A 12 mm miniature rail, 255 mm long, guides the slider that swings a press head, and this part carries the rail on a 5 mm beam plate, with the rail's underside 7 mm off that plate. With x from the machine's centre plane and heights from the rail's centreline, the rail's middle is at x = 162 mm with ten M3 screws 25 mm apart, and the beam plate has 8.5 mm holes at x = 70, 169 and 214 mm, 16 mm up, reached from its far side. The rail's 34.6 mm long carriage runs with its middle from x = 55 to 268 mm and must never leave the rail; at one end of the swing a link's end and its pin fill x = 98 to 116 mm from 16.5 mm up, 1 mm off the beam plate. From there the link slants away towards the carriage, 20 mm up and higher, and is less than 8 mm off the beam plate as far as x = 147 mm. The side load is 68 N; 150 a year, indoors.

The rail must lie straight, and a laser-cut beam plate is not flat enough to promise that. So it gets its own 8 mm S235 plate, laser cut, with the seat and all holes machined in one set-up, then zinc plated.

The seat is 1 mm deep and 13 mm wide. The 12 mm rail is pushed against its lower edge, which lines it up before the ten M3 screws are tightened.

The rail covers the middle of the plate, so the three M8 threads sit above it in raised lobes. Between the lobes the top edge drops to 13 mm above the rail's centreline, because the link's pin comes down to 16.5 mm there. One lobe along the whole length would be hit.

Two 3.97 mm holes beyond the rail's ends take pressed 4 mm pins. They stop the carriage at least 3.6 mm past its normal travel, so it cannot run off and lose its balls during assembly.

The part in FreeCAD (millimetres):

```python
"""Guide plate.

x counts from the machine's centre plane and y from the bench, so the rail's centreline is at y = 356.
z = 0 is the face with the rail's seat, z = 8 the face on the beam plate.
"""

from math import sin, tan
import FreeCAD as App
import Part
from FreeCAD import Vector

SIDES = (1, -1)
SWING_Z = 356
GUIDE_T, GUIDE_BOLT_Z, GUIDE_LOBE = 8, 372, 10
GUIDE_BOLTS = [(x, GUIDE_BOLT_Z) for x in (70, 169, 214)]
RAIL_X, RAIL_L, RAIL_PITCH = 162, 255, 25  # miniature rail 12
RAIL_HOLES = [(k - 4.5) * RAIL_PITCH for k in range(10)]
RAIL_W, RAIL_SEAT = 12, (13, 1)  # width and depth of the milled seat; the rail lies against its lower edge
RAIL_STOPS, RAIL_STOP_HOLE = [(RAIL_X + s * (RAIL_L / 2 + 2.5), SWING_Z) for s in SIDES], 3.97


def outline(*corners):
    """A face through corners (x, y) or (x, y, radius)."""
    points, runs = [Vector(c[0], c[1], 0) for c in corners], []
    for k, corner in enumerate(corners):
        p = points[k]
        if len(corner) < 3 or not corner[2]:
            runs.append([p])
            continue
        a, b = (points[k - 1] - p).normalize(), (points[(k + 1) % len(points)] - p).normalize()
        half, r = a.getAngle(b) / 2, corner[2]
        runs.append([p + a * (r / tan(half)), p + (a + b).normalize() * (r / sin(half) - r), p + b * (r / tan(half))])
    edges = []
    for before, run in zip(runs[-1:] + runs, runs):
        if (run[0] - before[-1]).Length > 1e-6:
            edges.append(Part.LineSegment(before[-1], run[0]).toShape())
        if len(run) == 3:
            edges.append(Part.Arc(*run).toShape())
    return Part.Face(Part.Wire(edges))


def drill(shape, d, points):
    """The shape with holes right through at points."""
    return shape.cut([Part.makeCylinder(d / 2, GUIDE_T + 2, Vector(x, y, -1)) for x, y in points])


def block(x0, x1, y0, y1, z0, z1):
    return Part.makeBox(x1 - x0, y1 - y0, z1 - z0, Vector(x0, y0, z0))


start, end, low, high, top = RAIL_STOPS[1][0] - 6, RAIL_STOPS[0][0] + 6, SWING_Z - 13, SWING_Z + 13, GUIDE_BOLT_Z + GUIDE_LOBE
inner, middle, outer = (x for x, _ in GUIDE_BOLTS)
lobe = lambda right, left: [(right + GUIDE_LOBE + 6, high, 4), (right + GUIDE_LOBE, top, 4), (left - GUIDE_LOBE, top, 4), (left - GUIDE_LOBE - 6, high, 4)]

plate = outline((start, low, 2), (end, low, 2), (end, high, 2), *lobe(outer, middle), *lobe(inner, inner), (start, high, 2)).extrude(Vector(0, 0, GUIDE_T))
plate = drill(plate, 8, GUIDE_BOLTS)  # M8
plate = plate.cut(block(start, end, SWING_Z - RAIL_W / 2, SWING_Z - RAIL_W / 2 + RAIL_SEAT[0], 0, RAIL_SEAT[1]))
plate = drill(plate, 3, [(RAIL_X + x, SWING_Z) for x in RAIL_HOLES])  # M3, bed of a miniature rail 12
plate = drill(plate, RAIL_STOP_HOLE, RAIL_STOPS)

result = plate
Part.show(result)
```
